- Carries a bought toggle clamp on a welding fixture for trailer frames.
- Three kinds of clamp must fit. All have a foot 56 × 60 mm and 3 mm thick, with four 6.6 mm holes on a 40 × 40 mm square.
- Five pads lie flat: two on a 70 mm wide steel bar, three on the end of a 50 mm square steel tube.
- Four stand on edge: three on a chord, 70 mm below the work's flange, and one against the side of a 70 mm high bar that the flange rests on. The clamp pulls the flange down onto the pad's top edge.
- Loads: 2.5 kN upward on the clamp's arm, 100 mm from the foot's centre; or a 3 kN pull.
- Weld spatter; clamps are replaced when worn.
- 360 a year.

One pad for all three clamps saves sorting, so the standing pads set its height: 70 mm from chord to flange. The width of 60 mm covers the clamp's foot.

The screws set the thickness. With 2.5 kN at 100 mm, the foot pivots on its rear edge about 30 mm behind centre. The two front screws, 50 mm from that edge, share 2.5 × 130 / 50 = 6.5 kN. That is 3.25 kN each, about 160 MPa in an M6. A 12 mm plate lets an M6 × 12 screw through the 3 mm foot engage 9 mm of thread, one and a half diameters.

S235 plate is laser cut with 4 mm corners, tapped M6 at the four holes and welded in place. Worn clamps then unscrew without touching the weld.

The model, in CadQuery:

```python
"""Clamp pad."""

import cadquery as cq

CLAMP_PAD = (60, 70, 12)
CLAMP_HOLES = (40, 40)


def plate(length, width, t, holes, d, corner=8):
    return (
        cq.Workplane("XY")
        .box(length, width, t, centered=(True, True, False))
        .edges("|Z")
        .fillet(corner)
        .faces(">Z")
        .workplane(origin=(0, 0, t))
        .rarray(*holes, 2, 2)
        .hole(d)
    )


result = plate(*CLAMP_PAD, CLAMP_HOLES, 6, 4)
```
